A small glass door, 379 mm wide and 371 mm high, needs its hinge-side upright. Heights are from the door's middle, depths from its face.

- Rails 50 mm wide and 20 mm thick join at top and bottom. Their tenons are 8 mm thick, 20 mm long and 33 mm wide, centred at heights of ±156 and 10 deep. Along the glass they carry an 8 mm wide rounded moulding, which has to turn the corner neatly.
- The pane is 3 mm thick, its front 10 deep. It goes in from behind and is held by beads, each with two 1.2 x 20 mm nails at ±80, 16.5 deep, through 8 mm of bead.
- Two hinges, 50 mm long and 5.5 mm thick when shut, sit at ±95.5. The gap beside the door is 2.5 mm. Screws, 3 x 16 mm, are 17 mm either side of each hinge's middle, 9.5 deep.
- The door weighs 1.5 kg.

Cherry, 371 mm long, 20 mm thick and 50 mm wide, plus the 8 mm moulding along the glass. The moulding is routed from the face and mitred at 45 degrees at both ends, so it meets the rails' mouldings cleanly. Behind it a rebate starts 10 mm deep and gives the pane its seat, with room for the bead.

The mortises are 21 mm deep and 0.2 mm oversize for glue, with drilled corner reliefs for square tenons. Just over 12 mm of solid wood remains beyond each, so the stile's ends don't break out.

A shut hinge is 5.5 mm thick and the gap takes 2.5, so each recess is 3 mm deep. It runs through the full thickness, which leaves no blind corners to square by hand. Pilots of 2.2 mm take the hinge screws.

For the bead's nails there are 1 mm pilots, 10 mm deep. They guide the nail next to the glass and leave its last 2 mm to bite.

CAD program (OpenSCAD, mm):

```openscad
/*
Sash hinge stile, drawn lying down with its moulded edge up (+z).

Heights from the door's middle run along x, and depths from its face along y.
*/

$fn = 96;
eps = 0.01;

T = 20; // frames, doors and drawer fronts
FIT = 0.2;
TENON_T = 8;
TENON_L = 20;
SHOULDER = 4;
END_SHOULDER = 13; // the wide shoulder leaves solid wood at a stile's end
RELIEF_D = 3.2; // drilled in a mortise's corners, so that the square tenon fills it
RELIEF_IN = 1;
GAP = 2.5; // round doors and drawer fronts
PILOT = 2.2; // drill for a 3 mm wood screw
SMALL_PILOT_L = 16;
WINDOW_H = 376;
SASH_H = WINDOW_H - 2 * GAP;
FRAME_W = 50; // flat of a stile or rail, and its moulding
QUIRK = 2;
OVOLO = 6;
STICK = QUIRK + OVOLO;
GROOVE_Y = 10;
GLASS_T = 3;
NAIL_L = 20;
NAIL_POINT = 2;
NAIL_PILOT = 1;
NAIL_PITCH = 160;
NAIL_Y = (GROOVE_Y + GLASS_T + T) / 2;
HINGE_IN = 90;
HINGE_L = 50;
HINGE_Y = -3.5;
KNUCKLE = 5.5;
HINGE_HOLES_Y = 13;
HINGE_HOLES_Z = [-17, 17];

function span(size, middle = 0) = [middle - size / 2, middle + size / 2];

module mortise(x, tenon_w) {
    width = tenon_w + FIT;
    thickness = TENON_T + FIT;
    depth = TENON_L + 1;
    translate([x, T / 2, FRAME_W / 2 - depth])
        linear_extrude(depth + eps) {
            square([width, thickness], center = true);
            for (dx = span(width - 2 * RELIEF_IN), dy = span(thickness - 2 * RELIEF_IN))
                translate([dx, dy])
                    circle(d = RELIEF_D);
        }
}

function hinge_heights(door_h) = span(door_h - 2 * HINGE_IN);

function hinge_holes(door_h, middle = 0) =
    [for (h = hinge_heights(door_h), z = HINGE_HOLES_Z) middle + h + z];

door_h = SASH_H;
opening = door_h - 2 * FRAME_W;
edge = FRAME_W / 2;

// the moulding, with its back open for the glass
module moulding() {
    rotate([90, 0, 90])
        linear_extrude(opening + 2 * eps, center = true)
            polygon(concat(
                [[0, edge - eps], [0, edge]],
                [for (a = [180 : -360 / $fn : 90])
                    [STICK + OVOLO * cos(a), edge + QUIRK + OVOLO * sin(a)]],
                [[GROOVE_Y, edge + STICK], [GROOVE_Y, edge - eps]]
            ));
}

// the moulding is mitred at the corners
module mitre() {
    translate([0, T + eps, 0])
        rotate([90, 0, 0])
            linear_extrude(T + 2 * eps)
                polygon([
                    [-opening / 2, edge - eps],
                    [opening / 2, edge - eps],
                    [opening / 2, edge],
                    [opening / 2 - STICK, edge + STICK],
                    [-opening / 2 + STICK, edge + STICK],
                    [-opening / 2, edge]
                ]);
}

module nails() {
    depth = NAIL_L - NAIL_POINT - STICK;
    for (x = span(NAIL_PITCH))
        translate([x, NAIL_Y, edge - depth])
            cylinder(d = NAIL_PILOT, h = depth + eps);
}

tenon_w = FRAME_W - SHOULDER - END_SHOULDER;
inward = (END_SHOULDER - SHOULDER) / 2;

floor = KNUCKLE - GAP - FRAME_W / 2;

module hinge_seats() {
    for (x = hinge_heights(door_h))
        translate([x - (HINGE_L + FIT) / 2, -eps, -FRAME_W / 2 - eps])
            cube([HINGE_L + FIT, T + 2 * eps, floor + FRAME_W / 2 + eps]);
}

module pilots() {
    for (x = hinge_holes(door_h))
        translate([x, HINGE_Y + HINGE_HOLES_Y, floor - eps])
            cylinder(d = PILOT, h = SMALL_PILOT_L + eps);
}

difference() {
    union() {
        translate([-door_h / 2, 0, -FRAME_W / 2])
            cube([door_h, T, FRAME_W]);
        intersection() {
            moulding();
            mitre();
        }
    }
    nails();
    for (x = span(door_h - FRAME_W - 2 * inward))
        mortise(x, tenon_w);
    hinge_seats();
    pilots();
}
```
